Please design the cover piece that holds the front end of a carrying strap on a window cleaning robot. The datum is the midpoint between the strap's two holes, on the robot's flat top. The strap is 28 mm wide and 3 mm thick, with 6.1 mm holes 15 mm apart. It starts to rise 5 mm from the holes on one side and runs on past them on the other, 3 mm thick for 6.1 mm and then as 1 mm webbing to 9.7 mm, where the flat top ends at 15 mm. The top is 3.5 mm thick and has two 6.1 mm holes in line with the strap's. Only its underside is open to a screwdriver, and a steel plate, 26 x 8 x 1 mm, lies against it there for the screw heads, with two 3.3 mm holes in line with the others. When the robot is pulled off the glass, this end of the strap pulls with 128 N at 17° to the top. The piece is in plain view, gets wet and is touched by hands. We need 40,000 a year.

The strap has to be held without a visible screw. I mould a low ABS cap, 31.8 mm wide, 19.3 mm long and 5.5 mm high, with 1.5 mm walls. Two posts, 5.8 mm across, hang from its roof through the strap and the robot's top. They end 3.4 mm below the surface, just short of the underside, so screws from below, through the steel plate, draw the cap down. Without the plate their 5.5 mm heads would slip into the 6.1 mm holes. Each post is cored 2.3 mm for a 2.9 mm tapping screw.

The pull crosses the posts where strap and top meet, so it shears them: 128 N on two sections of 22 mm² is 3 MPa. Two ribs under the roof leave 2.4 mm for the 3 mm strap and pinch it by 0.6 mm. The mouth is 28.6 x 3.1 mm and drafted 3°, because the mould shuts there. The far end is rounded and slopes down to the top.

The model, in CadQuery:

```python
"""Front anchor."""

from math import cos, radians, sin, tan
import cadquery as cq

SIDES = (-1, 1)
DRAFT, LEAST_DRAFT, SHUT_OFF = 0.6, 0.52, 3  # degrees: on hidden walls, ribs and bosses, in bores, and where the mould's halves meet
COVE_R = 0.8
ROOT_R = 0.5
PILOT = 2.3
TOP_Z = 57.5
CEILING_Z = 54
PANEL = (82.3, 88.6, 33, 4, 2.2)
ANCHOR_W, ANCHOR_H, ANCHOR_WALL, ANCHOR_SLOPE = 31.8, 5.5, 1.5, 3.8
FRONT_MOUTH_Y = -69.3
POST_IN = 5
POST_X = 7.5
POST_D = 5.8
STRAP_W = 28
STRAP_T = 3
PINCH = 0.6


def screw_boss(start, to, d, root):
    """A boss that hangs from a ceiling at start, d across at its end, with a fillet round the foot."""
    a = radians(DRAFT)
    z = start - root
    r = d / 2 + (z - to) * tan(a) + root / cos(a)  # the fillet's centre
    mid = radians(135 - DRAFT / 2)
    return (
        cq.Workplane("XZ")
        .moveTo(0, to)
        .lineTo(d / 2, to)
        .lineTo(r - root * cos(a), z + root * sin(a))
        .threePointArc((r + root * cos(mid), z + root * sin(mid)), (r, start))
        .lineTo(0, start)
        .close()
        .revolve(360, (0, 0), (0, 1))
    )


def anchor_plan(width, start, end, mouth_r, r, z):
    """Nearly square at the strap's mouth, and round at the far end."""
    return (
        cq.Sketch()
        .push([(0, (start + end) / 2)])
        .rect(width, end - start)
        .reset()
        .vertices("<Y")
        .fillet(mouth_r)
        .reset()
        .vertices(">Y")
        .fillet(r)
        .reset()
        .moved(cq.Location(cq.Vector(0, 0, z)))
    )


def anchor_body(length, inset=0):
    """The outside of an anchor, or with inset its room: y = 0 runs through the posts, and the strap leaves toward -y."""
    height, radii = ANCHOR_H - inset, (1, 1.4) if inset else (0.7, 2)
    slope = ANCHOR_SLOPE * height / ANCHOR_H
    start, end = inset - POST_IN, length - POST_IN - 1.25 * inset
    return (
        cq.Workplane("XY")
        .placeSketch(
            anchor_plan(ANCHOR_W - 2 * inset, start, end, *radii, 0),
            anchor_plan(ANCHOR_W - 2 * inset - 0.3, start + 0.15, end - slope, *radii, height),
        )
        .loft(ruled=True)
        .faces(">Z")
        .edges()
        .fillet(COVE_R if inset else 0.5)
    )


def anchor_mouth():
    return (
        cq.Workplane("XY")
        .center(0, 1 - POST_IN)
        .rect(STRAP_W + 0.6, 4)
        .extrude(STRAP_T + 0.1, taper=SHUT_OFF)
    )


length = PANEL[1] + FRONT_MOUTH_Y

under = ANCHOR_H - ANCHOR_WALL
body = anchor_body(length).cut(anchor_body(length, ANCHOR_WALL)).cut(anchor_mouth())

# the ribs that pinch the strap
ribs = (
    cq.Workplane("XY", origin=(0, 0, STRAP_T - PINCH))
    .pushPoints([(0, 0), (0, POST_D / 2 + 0.2)])
    .rect(STRAP_W - 2, 1)
    .extrude(under - (STRAP_T - PINCH))
)
body = body.union(ribs)

boss_end = CEILING_Z - TOP_Z + 0.1
boss = screw_boss(under, boss_end, POST_D, ROOT_R)
for s in SIDES:
    body = body.union(boss.translate((s * POST_X, 0, 0)))

# cored holes for tapping screws
pilot = cq.Workplane("XY", origin=(0, 0, boss_end)).circle(PILOT / 2).extrude(7.6, taper=LEAST_DRAFT)
for s in SIDES:
    body = body.cut(pilot.translate((s * POST_X, 0, 0)))

result = body
```
